- Purpose: hold a motor controller in an opening of a drone's belly, with its cooling fins in the wind, and let it be taken out from below with its leads still on.
- Datum: the plate's centre, y along the fuselage, x across.
- Seat on the aircraft: a flat face of 46 x 112 mm with an opening of 36 x 90. It takes 2.9 mm thread-forming screws at x ±16, y ±50.5.
- Controller: 55 g, body 26 x 58 mm centred on the datum. Its two lugs bear on the outer face and have M3 screws at x 8, y ±33, with locking nuts on the plate's inner face. The body passes inward, and a lead plugs into each end.
- The controller runs up to 55 K above the outside air in a climb.
- Loads: 3 g, air flow at 30 m/s. Rain and dust from outside.
- Yearly need: 200.

Heat settles the material. A plate that touches a controller 55 K above the air should not soften or creep under its screws, so I use 6061 aluminium, cut by laser, tumbled and anodised black. The load is small: 55 g at 3 g is 1.6 N, the full pressure of the air at 30 m/s, 550 Pa on 46 x 112 mm, adds 2.8 N at most, and 1.5 mm is ample.

The plate is 46 x 112 mm and covers the seat's face. Its window is 26.6 x 58.6 mm, 0.3 mm clear of the body on every side, so the controller passes up through it and is held by the screws in its lugs. The lug holes at y ±33 leave 2 mm of metal to the window.

Left open, the 0.3 mm gap round the body lets in rain and dust, right beside the plugs. So once the controller is bolted on, I close the gap from outside with a bead of neutral-cure silicone all round the body and its lugs; it bears the heat and gives off no acid that would attack the contacts. Only when the bead has cured is the plate set on its seat with a film of silicone grease, enough to well out all round, so that it still comes off: silicone does not stick to greased metal. To change the controller, the bead is cut and laid anew.

All six holes are 3.4 mm, which clears both the M3 and the 2.9 mm screws. The four outer ones let plate and controller down together. The seat's opening is 90 mm long and the controller 58, so 16 mm remain at each end for a plug to pass. The outer corners have a radius of 4.5 mm.

The model, in CadQuery:

```python
"""Controller plate. The controller is bolted to its outside and stands through it; four screws let both down, with the leads on"""

import cadquery as cq

PLAY = 0.3  # between the controller and its window, on every side; a bead of silicone closes it from outside
M3_CLEAR = 3.4
UNIT_PITCH = 66
CONTROLLER, CONTROLLER_OFF = (26, 58, 12), 8  # its middle lies beside its screws
CONTROLLER_PLATE, PLATE_SCREWS = (46, 112, 1.5), (32, 101)
ROUTER_R = 3

window = (
    cq.Workplane("XY")
    .box(CONTROLLER[0] + 2 * PLAY, CONTROLLER[1] + 2 * PLAY, 2 * CONTROLLER_PLATE[2])
    .edges("|Z")
    .fillet(2)
)

plate = (
    cq.Workplane("XY")
    .box(*CONTROLLER_PLATE)
    .edges("|Z")
    .fillet(ROUTER_R + 1.5)
    .cut(window)
    .faces(">Z")
    .workplane(origin=(0, 0, 0))
    .rarray(*PLATE_SCREWS, 2, 2)
    .hole(M3_CLEAR)
    .faces(">Z")
    .workplane(origin=(0, 0, 0))
    .pushPoints([(CONTROLLER_OFF, -UNIT_PITCH / 2), (CONTROLLER_OFF, UNIT_PITCH / 2)])
    .hole(M3_CLEAR)
)

result = plate
```
